Design the body of the outlet valve on top of a tube furnace. Gas comes up from the tube. The gauge above must read the tube's pressure even when the valve is shut.

- Below: a stem with a spigot 9.9 mm across and 3 mm long. Above, on the same axis: a gauge socket with an equal spigot, 18 mm across at its shoulder. Both are welded.
- To the rear: a pump line of 6.35 mm tube, welded in.
- To the right: a needle valve with an M10 x 1 nose, 6 mm long, and an 8 x 1.5 O-ring at its shoulder. Its needle closes a 3 mm hole, 14 mm inside the port's face.
- A sideways push of 50 N on the gauge, 77.5 mm above the body's middle, passes through the body.
- Vacuum to 0.3 bar gauge; nitrogen, argon, methane.

150 a year.

The gauge must never be cut off, so a 4 mm bore runs straight from stem to gauge. The valve branches off it: gas passes the 3 mm seat into the needle's chamber and leaves to the rear.

The seat needs a wall between bore and chamber. The chamber is 14 mm deep, and from the block's right face, 12 mm from the axis, it would cut into the bore. A round boss moves the port's face out to 17.5 mm, which leaves a seat 1.5 mm long. The boss is 17 mm across, so 2.7 mm of wall remains around the port's mouth.

The block is 22 x 20 x 25 mm. That gives the gauge socket's 18 mm shoulder a full seat and makes the body stiff against the push. It is milled from 304, because four sides need features and little of it is round. Sockets 3 mm deep locate the three welded neighbours: 10 mm above and below, 6.4 mm at the rear. The upright edges are rounded to 1 mm.

CAD program (FreeCAD, mm):

```python
"""Outlet body. The gauge sits on the through bore; the needle shuts the way from there to the outlet."""

import FreeCAD as App
import Part
from FreeCAD import Vector
from math import radians, tan

THREAD_RELIEF = 2
SPIGOT_D = 10
SPIGOT_L = 3
GAS_BORE = 4
OUTLET_BLOCK = (20, 25)
OUTLET_FACE = 17.5
OUTLET_SHOULDER = 12
OUTLET_BOSS = 17
OUTLET_EDGE = 1
STUB_X = 6
STUB_SOCKET = 6.4
PORT_D = 10
PORT_PITCH = 1
PORT_THREAD = 9
PORT_RECESS = (10.8, THREAD_RELIEF)
PORT_MOUTH, LEAD_IN_ANGLE = 11.6, 30  # wider than the O-ring on its neck
SEAT_AT, SEAT_D, SEAT_L = 14, 3, 4


def port(at, way, floor):
    """M10 x 1 with a lead-in and a recess for its O-ring, sunk from a point on a face. Four turns engage, and bear as much as the hollow neck in them."""
    tools = [
        Part.makeCylinder(d / 2, depth, at, way)
        for d, depth in (PORT_RECESS, (PORT_D, PORT_THREAD), (PORT_D - PORT_PITCH, floor))
    ]
    mouth, recess = PORT_MOUTH / 2, PORT_RECESS[0] / 2
    deep = (mouth - recess) / tan(radians(LEAD_IN_ANGLE))
    tools.append(Part.makeCone(mouth, recess, deep, at, way))
    return tools


def valve_room(at, way):
    """Port and seat of a needle valve; the port's core hole is its chamber."""
    return port(at, way, SEAT_AT) + [Part.makeCylinder(SEAT_D / 2, SEAT_AT + SEAT_L, at, way)]


w, h = OUTLET_BLOCK
X, Y, Z = Vector(1, 0, 0), Vector(0, 1, 0), Vector(0, 0, 1)

block = Part.makeBox(OUTLET_SHOULDER + w / 2, w, h, Vector(-w / 2, -w / 2, -h / 2))
upright = [e for e in block.Edges if abs(e.BoundBox.ZLength - h) < 0.01]
block = block.makeFillet(OUTLET_EDGE, upright)
boss = Part.makeCylinder(OUTLET_BOSS / 2, OUTLET_FACE, Vector(0, 0, 0), X)
body = block.fuse(boss).removeSplitter()

# Passages
passages = [Part.makeCylinder(GAS_BORE / 2, h, Vector(0, 0, -h / 2), Z)]
for s in (-1, 1):
    passages.append(Part.makeCylinder(SPIGOT_D / 2, SPIGOT_L, Vector(0, 0, s * h / 2), Z * -s))
passages += valve_room(Vector(OUTLET_FACE, 0, 0), -X)
passages.append(Part.makeCylinder(GAS_BORE / 2, w, Vector(STUB_X, 0, 0), Y))
passages.append(Part.makeCylinder(STUB_SOCKET / 2, SPIGOT_L, Vector(STUB_X, w / 2, 0), -Y))

for passage in passages:
    body = body.cut(passage)

result = body.removeSplitter()
Part.show(result)
```
